- Two of these pull together the flanged ends of two robot links, and a shop must be able to open them with hand tools.
- Datum: the seam between the links. Each link has a lip Ø129, 2.7 mm thick at its rim, with a 15° flank behind it down to a Ø122 neck.
- A rubber band lies over the parts at Ø149, so nothing may stand above that.
- Room along the axis: 5.75 mm to each side of the seam.
- Load: 433 Nm in bending, and about 430 Nm in twist when a brake closes. A dowel in the seam only sets the angle.
- Indoors, under the band, dry.
- 24,000 a year.

A wedge turns a little screw force into a large squeeze, so the inside is a groove with 15° flanks. It stays 0.4 mm clear of the lips' rims and 0.5 mm clear of the necks: only the flanks touch.

One M4 × 16 screw of class 12.9 at each split, at 4.6 Nm, pulls about 5.75 kN. That is 655 MPa in its thread, at which class 8.8 would yield. With friction 0.15 the faces press together with π × 5.75 / tan 23.5° = 41.5 kN. They open only at 41.5 × 0.06 / 2 = 1.2 kNm. In twist the faces hold about 370 Nm, and the flanks must carry the rest. That needs a test.

The halves are alike, each with one clearance hole and one thread. I turn a 10.5 mm wide ring in 7075-T6, whose threads bear the preload over 6.75 mm, and cut it in two. The 2.5 mm gap leaves travel for tightening. The heads sink into pockets open to the outside, below Ø149.

The model, in FreeCAD:

```python
"""Clamp half large."""

import math
import FreeCAD as App
import Part
from FreeCAD import Vector

EDGE = 0.3
PITCH = {3: 0.5, 4: 0.7, 5: 0.8, 6: 1, 8: 1.25, 10: 1.5}
CLEARANCE = {3: 3.4, 4: 4.5, 5: 5.5, 6: 6.6, 8: 8.5, 10: 11}
BAND_WALL = 1
BAND_SEAT = 1
GAP = 0.5
FLANK = math.tan(math.radians(15))  # of the clamp lips
CLAMP_SPLIT = 2.5

r = 75.5  # skin: radius, band width
band = 15
slide = 2.5  # connection: slide ring, neck, lip
neck_r = 61
lip_r = 64.5
lip = 2.7
clamp_screw = (4, 16, 69.5, 8)  # thread, length, radius, seat

band_r = r - BAND_WALL
clamp = band - BAND_SEAT - slide - 2 * GAP


def clamp_profile():
    """Half section about Z through (r, z), with its outer corners chamfered."""
    half, inside, bottom = clamp / 2, neck_r + GAP, lip_r + 0.4
    mouth = lip + (lip_r - inside) * FLANK
    floor = lip + (lip_r - bottom) * FLANK
    return [(inside, -half),
            (band_r - EDGE, -half), (band_r, -half + EDGE),
            (band_r, half - EDGE), (band_r - EDGE, half),
            (inside, half),
            (inside, mouth), (bottom, floor), (bottom, -floor), (inside, -mouth)]


d, length, x, seat = clamp_screw
face, inward = CLAMP_SPLIT / 2, Vector(0, 1, 0)

points = [Vector(px, 0, pz) for px, pz in clamp_profile()]
profile = Part.Face(Part.makePolygon(points + points[:1]))
half = profile.revolve(Vector(0, 0, 0), Vector(0, 0, 1), 360)
half = half.cut(Part.makeBox(4 * r, 2 * r, 2 * clamp, Vector(-2 * r, face - 2 * r, -clamp)))

# room for the screw's head
end = Part.Arc(Vector(x, seat, d), Vector(x - d, seat, 0), Vector(x, seat, -d)).toShape()
sides = Part.makePolygon([Vector(x, seat, -d), Vector(x + 3 * d, seat, -d),
                          Vector(x + 3 * d, seat, d), Vector(x, seat, d)])
room = Part.Face(Part.Wire([end] + sides.Edges)).extrude(inward * r)
half = half.cut(room)

# clearance hole on one side, tapped hole on the other
half = half.cut(Part.makeCylinder(CLEARANCE[d] / 2, seat + 1, Vector(x, face, 0), inward))
depth, pitch = length - seat + 1, PITCH[d]
half = half.cut(Part.makeCylinder(d / 2, depth, Vector(-x, face, 0), inward))
half = half.cut(Part.makeCylinder((d - pitch) / 2, depth + 2 * pitch, Vector(-x, face, 0), inward))

result = half.removeSplitter()
Part.show(result)
```
